A soft wedge, 40 mm wide, sets the heel firmness of a prosthetic foot. It slides in sideways under a carbon blade. Design the piece on the blade that keeps it there.

Datum: on the line of the blade's flat underside, 79 mm behind the blade's front end, mid-width; x forward, y toward the far side. The underside is flat from x = 8 forward and curves up at about R79 behind that.

The wedge's top lies 1 mm below the line from x = 5.5 to 22, and 4.8 mm below it behind x = 5. Its notch spans x 5 to 10.5 and y 10.3 to 16.7, 5.5 mm deep, with a soft fin at the far end that folds as the wedge enters from the near side.

The wedge presses up with 3.2 kN in walking and tries to creep rearward. The blade flexes and gets wet. 1,500 a year.

The piece has to fill a 1 mm space, stop the wedge in two directions and survive being rubbed, so I mould it in polyamide 6. It is glued to the blade along its whole top, which follows the flat and the curve. The adhesive must be elastic, since polyamide swells with water and the blade bends.

A plate 1 mm thick spreads the load: 3,200 N over about 22 x 40 mm is 3.6 MPa on average. At its rear a nose reaches 4.8 mm below the line and stops the wedge from creeping back.

A keel 3 mm wide and 3.2 high runs from the nose to x = 9.5, at y 13.5 to 16.5. That leaves 0.2 mm to the fin, and 3.2 mm on the other side for pushing the wedge past its place until the fin springs up. The keel's near edge is ramped by 1.2 mm to fold the fin. All sides have at least 1° of draft from the glue face, except the ramp's rear end at x = 5.5: a triangle of 1.2 mm that stands square, too small to hold the part in the mould.

The part in FreeCAD (millimetres):

```python
"""Wedge seat. Its top is glued under the blade, here called the coupling spring, which lies behind and under another blade, the forefoot spring. The origin is the brief's datum, with z up."""

import math
import FreeCAD as App
import Part
from FreeCAD import Vector

COUPLING_T, COUPLING_L = 6.2, 71
INSTEP_R = 73
FILM_T = 0.25
WEDGE_REAR = 79
SEAT_L = 22
SEAT_T = 1
NOSE_REAR = 2.2
NOSE_L = 5
NOSE_H = 4.8
WEDGE_W = 40
KEEL_Y, KEEL_W, KEEL_END, KEEL_H, KEEL_RAMP = 13.5, 3, 9.5, 3.2, 1.2  # a keel under the seat stands in a notch at the wedge's far side, and holds it both ways by 3 mm
DRAFT = 1

ACROSS = 100


def side_point(x, z):
    """A point of the side view, on the plane where the extrusions start."""
    return Vector(x, -ACROSS / 2, z)


def coupling_side():
    """The side view of the blade above the seat: its underside is flat ahead of the instep bend."""
    radius = INSTEP_R + FILM_T + COUPLING_T
    bend_x = WEDGE_REAR - COUPLING_L

    def on_instep(degrees):
        a = math.radians(degrees)
        return side_point(bend_x - radius * math.sin(a), radius * (1 - math.cos(a)))

    start, middle, end = on_instep(0), on_instep(5), on_instep(10)
    under = Part.Arc(start, middle, end).toShape()
    rest = Part.makePolygon([
        end,
        side_point(end.x, COUPLING_T),
        side_point(WEDGE_REAR, COUPLING_T),
        side_point(WEDGE_REAR, 0),
        start,
    ])
    return Part.Face(Part.Wire([under, *rest.Edges]))


def nose_line():
    """The face where seat and wedge meet, from the rear."""
    return [(NOSE_REAR, -NOSE_H), (NOSE_L, -NOSE_H), (NOSE_L + 0.5, -SEAT_T), (SEAT_L, -SEAT_T), (SEAT_L + 0.1, 0)]


def drafted_block(x0, x1, y0, y1, top, height):
    """A block that hangs down from its top and narrows by the draft on all sides."""
    wires = []
    for depth in (0, height):
        d = depth * math.tan(math.radians(DRAFT))
        z = top - depth
        wires.append(Part.makePolygon([
            Vector(x0 + d, y0 + d, z),
            Vector(x1 - d, y0 + d, z),
            Vector(x1 - d, y1 - d, z),
            Vector(x0 + d, y1 - d, z),
            Vector(x0 + d, y0 + d, z),
        ]))
    return Part.makeLoft(wires, True, True)


outline = [(-0.4, 1), *nose_line(), (SEAT_L + 0.1, 1), (-0.4, 1)]
profile = Part.Face(Part.makePolygon([side_point(x, z) for x, z in outline]))
seat = profile.extrude(Vector(0, ACROSS, 0))
seat = seat.cut(coupling_side().extrude(Vector(0, ACROSS, 0)))
seat = seat.common(drafted_block(-ACROSS / 2, ACROSS / 2, -WEDGE_W / 2, WEDGE_W / 2, 1, 2 * NOSE_H))

# The keel runs forward from the nose, and is ramped on the side that the wedge comes from
keel = drafted_block(NOSE_L - 1, KEEL_END, KEEL_Y, KEEL_Y + KEEL_W, -SEAT_T, KEEL_H)
seat = seat.fuse(keel).removeSplitter()
ramp_x = NOSE_L + 0.5
ramp = Part.Face(Part.makePolygon([
    Vector(ramp_x, KEEL_Y, KEEL_RAMP - SEAT_T - KEEL_H),
    Vector(ramp_x, KEEL_Y, -SEAT_T - KEEL_H),
    Vector(ramp_x, KEEL_Y + KEEL_RAMP, -SEAT_T - KEEL_H),
    Vector(ramp_x, KEEL_Y, KEEL_RAMP - SEAT_T - KEEL_H),
]))
seat = seat.cut(ramp.extrude(Vector(KEEL_END, 0, 0)))

result = seat
Part.show(result)
```
